This part carries the two dies of a hand-operated rail cutter on a 6 mm steel bed that can be reached from below. Measure x from the dies' pivot end, height from the bed, and depth from the fixed die's outer face.

- Fixed die: depth 0 to 13, x 0 to 100, underside at 18. Two M6 screws enter it from outside at x 37.5 and 75.5, height 28.5.
- Moving die: depth 13.1 to 26.1, turning about x 10, height 26. Its front lower corner dips 0.5 mm below 18. From x 10 on, its underside rises at 5.5°, which lets it swing 4.7° down to cut.
- Pivot bolt head with 16 mm washer, on the outer side.
- A thrust plate seats at depth 26.1, on M8 screws at x 34 and 74, height 10.
- A 12.5 mm spring rises at x 90, depth 19.6.
- Rail slides in at height 35, x 42 to 78.
- Load: 7.7 kN down at x 86.5.
- An M4 thread in the pivot end, for a length stop.
- 1,500 a year, dry indoor use.

The gap between the dies depends on two faces: the wall behind the fixed die and the seat of the thrust plate. I put both on one piece, milled from S355 square bar, and cut them 26.1 mm apart in one set-up. Blackening adds almost nothing to them.

The wall is 9 mm thick above a 4 mm ledge. It stops at height 35, level with the rail's underside, and its top edge is rounded. An 18 mm high sill carries the ledge on under both dies, so the 7.7 kN goes straight down into the bed. The sill starts at x 24, clear of the corner that dips.

A notch with an 8.5 mm radius clears the bolt's washer by 0.5 mm. A 13 mm groove guides the spring. Three blind M6 threads hold the piece from below, two under the wall and one under the sill. Those under the wall are drilled 17 mm deep and tapped 14 mm. Under the sill, a drill point at that depth would reach 18.5 mm and open a 1.7 mm hole in the sill's top, so that hole is drilled 15.5 mm and tapped 12.5 mm. This leaves 1 mm of steel above the point, and the screw goes only 11.5 mm in.

The part in OpenSCAD (millimetres):

```openscad
// Die holder. x is the brief's x and y its height; z points outward from depth 4, so depth = 4 - z.

$fn = 96;
eps = 0.01;

BASE_H = 18;
FOOT_T = 3;
BED_T = 6;
DECK_Z = FOOT_T + BASE_H;
BED_Z = DECK_Z + BED_T;
CLEARANCE = 6.6;  // M6
TAP_DRILL = [[4, 3.3], [6, 5], [8, 6.8]];
TAP_DEPTH = 14;  // blind threads
DRILL_DEPTH = 17;
SILL_LESS = 1.5;  // the thread under the sill is this much shallower, so the drill's point stays inside
DIE_Z = 45;
SHEAR_Y = -4;
DIE_T = 13;
DIE_GAP = 0.1;
DIE_FRONT = SHEAR_Y - DIE_T;
DIE_BACK = SHEAR_Y + DIE_GAP + DIE_T;
PIVOT = [10, 8];
DIE_SCREWS = [[37.5, 10.5], [75.5, 10.5]];
SEAT_X = 90;
SPRING_ROOM = 13;
HOLDER_L = 98;
HOLDER_H = 35;
HOLDER_T = 13;
HOLDER_R = 2;
HOLDER_EDGE = 1.5;
LEDGE_W = 4;
LEDGE_H = DIE_Z - BED_Z;
NOTCH_R = 8.5;
HOLDER_Y = DIE_FRONT + LEDGE_W;
SILL_FROM = 24;
SILL_W = DIE_BACK - HOLDER_Y;  // the ledge runs on under both dies, and its width sets their gap
HOLDER_SCREWS = [[20, HOLDER_T / 2], [90, HOLDER_T / 2], [54, DIE_T / 2 - SILL_W]];  // two under the wall, one under the sill
END_SCREW_H = 14;
END_SCREW_IN = 3.5;
BACK_SCREWS = [[34, 10], [74, 10]];

// The room of a tapped hole along +z, with the tap drill's hole and point beyond it.
module blind_thread(size, less = 0) {
    core = lookup(size, TAP_DRILL) / 2;
    tapped = TAP_DEPTH - less;
    drilled = DRILL_DEPTH - less;
    rotate_extrude()
        polygon([
            [0, -eps],
            [size / 2, -eps],
            [size / 2, tapped],
            [core, tapped],
            [core, drilled],
            [0, drilled + core / tan(59)]
        ]);
}

// Rounded front edge at radius r: side = 1 draws in towards the front, -1 flares out.
function edge_arc(r, side) = [
    for (i = [0:24])
        let (a = i * 90 / 24)
        [r - side * HOLDER_EDGE * (1 - cos(a)), HOLDER_T - HOLDER_EDGE * (1 - sin(a))]
];

// Upright corner of the holder, with its front edge rounded.
module corner() {
    rotate_extrude()
        polygon(concat([[0, 0], [HOLDER_R, 0]], edge_arc(HOLDER_R, 1), [[0, HOLDER_T]]));
}

// Plate from x0 to x1 and up to y = top; its lower corners lie below y = 0.
module plate(x0, x1, top) {
    hull()
        for (x = [x0 + HOLDER_R, x1 - HOLDER_R], y = [-HOLDER_R, top - HOLDER_R])
            translate([x, y, 0]) corner();
}

module notch_round() {
    rotate_extrude()
        polygon(concat(
            [[0, -eps], [NOTCH_R, -eps]],
            edge_arc(NOTCH_R, -1),
            [[NOTCH_R + HOLDER_EDGE, HOLDER_T + eps], [0, HOLDER_T + eps]]
        ));
}

module holder_blank() {
    notch_x = PIVOT[0] + NOTCH_R;
    notch_y = LEDGE_H + PIVOT[1] - NOTCH_R;
    intersection() {
        union() {
            plate(notch_x, HOLDER_L, HOLDER_H);
            plate(0, notch_x + 3 * HOLDER_R, notch_y);

            // inner corner of the notch
            difference() {
                translate([notch_x - NOTCH_R, notch_y - HOLDER_R, 0])
                    cube([NOTCH_R + HOLDER_R, NOTCH_R + HOLDER_R, HOLDER_T]);
                translate([notch_x - NOTCH_R, notch_y + NOTCH_R, 0]) notch_round();
            }
        }
        translate([-eps, 0, -eps])
            cube([HOLDER_L + 2 * eps, HOLDER_H + eps, HOLDER_T + 2 * eps]);
    }
}

module holder() {
    difference() {
        union() {
            holder_blank();
            translate([SILL_FROM, 0, -SILL_W])
                cube([HOLDER_L - SILL_FROM, LEDGE_H, SILL_W + eps]);
        }

        // the fixed die stands on this ledge
        translate([-eps, LEDGE_H, -eps])
            cube([HOLDER_L + 2 * eps, HOLDER_H, LEDGE_W + eps]);
        for (p = DIE_SCREWS)
            translate([p[0], LEDGE_H + p[1], -eps])
                cylinder(d = CLEARANCE, h = HOLDER_T + 2 * eps);

        // guides the spring
        translate([SEAT_X - SPRING_ROOM / 2, -eps, -SILL_W - eps])
            cube([SPRING_ROOM, LEDGE_H + 2 * eps, SPRING_ROOM + eps]);

        for (p = BACK_SCREWS)
            translate([p[0], p[1], -SILL_W]) blind_thread(8);
        for (p = HOLDER_SCREWS)
            translate([p[0], 0, p[1]])
                rotate([-90, 0, 0])
                    blind_thread(6, p[1] < 0 ? SILL_LESS : 0);  // the sill lies at negative z
        translate([0, END_SCREW_H, END_SCREW_IN])
            rotate([0, 90, 0])
                blind_thread(4);
    }
}

holder();
```
